When a robot's service door swings shut, its free side sags a little and needs to be lifted and held in line by a rest on a fixed steel tongue. Taking the tongue's free end and top face as datum, the tongue is 4 mm thick and offers 28 mm of length under the rail's full width, with M3 threads 15 and 23 mm in on the line of the rail's middle; the door's rail, 20 mm wide, arrives lengthwise over the free end, may hang 5 mm low, and must finish with its underside 3 mm above the tongue. A slot 6.2 mm wide and 6.1 mm deep runs along the middle of that underside; each rest bears up to 42 N, indoors, and 44 are made a year.

The rest must lift, guide and then carry. A 3 mm pad, 28 × 20 mm, sets the final height. Ahead of it a ramp falls 6 mm over 18 mm, enough to catch a rail that hangs 5 mm low.

For sideways guidance I use the fixing screws themselves: their 5.5 mm heads stand on the pad and enter the 6.2 mm slot. A small wedge in front, growing from 1.6 to 5.2 mm wide, leads the slot over them.

The ramp's root hangs past the tongue's end with 0.5 mm of room, so the two M3 screws take the closing push.

PA12 slides well on aluminium and steel. Ramp, wedge and overhang in one small piece suit powder printing, and 44 a year would not pay for a mould.

The part in CadQuery (millimetres):

```python
"""Door rest. The tongue's free end lies at x = -42 and its top face at z = 0; the rail arrives toward +x."""

import cadquery as cq

CELL = 20  # slotted profile: pitch 20, slot 6, core for M5
BUSH_FLANGE = 1
PIVOT_FLANGE = 2
REST_X, REST_L, REST_RAMP, REST_SCREWS = 14, 28, 18, (19, 27)  # from the origin to the pad's near end, the pad's length, the ramp's length, and from the origin to each screw


t, end = PIVOT_FLANGE + BUSH_FLANGE, -REST_X - REST_L
rest = (
    cq.Workplane("XZ")
    .polyline([(-REST_X, 0), (-REST_X, t), (end, t), (end - REST_RAMP, -3), (end - REST_RAMP, -5), (end - 0.5, -5), (end - 0.5, 0)])
    .close()
    .extrude(CELL / 2, both=True)
)
wedge = (
    cq.Workplane("XY", origin=(0, 0, t))
    .polyline([(end + 11, -2.6), (end + 11, 2.6), (end, 0.8), (end, -0.8)])
    .close()
    .extrude(3)
)
rest = (
    rest.union(wedge)
    .copyWorkplane(cq.Workplane("XY", origin=(0, 0, t)))
    .pushPoints([(-x, 0) for x in REST_SCREWS])
    .hole(3.4, t)
)

result = rest
```
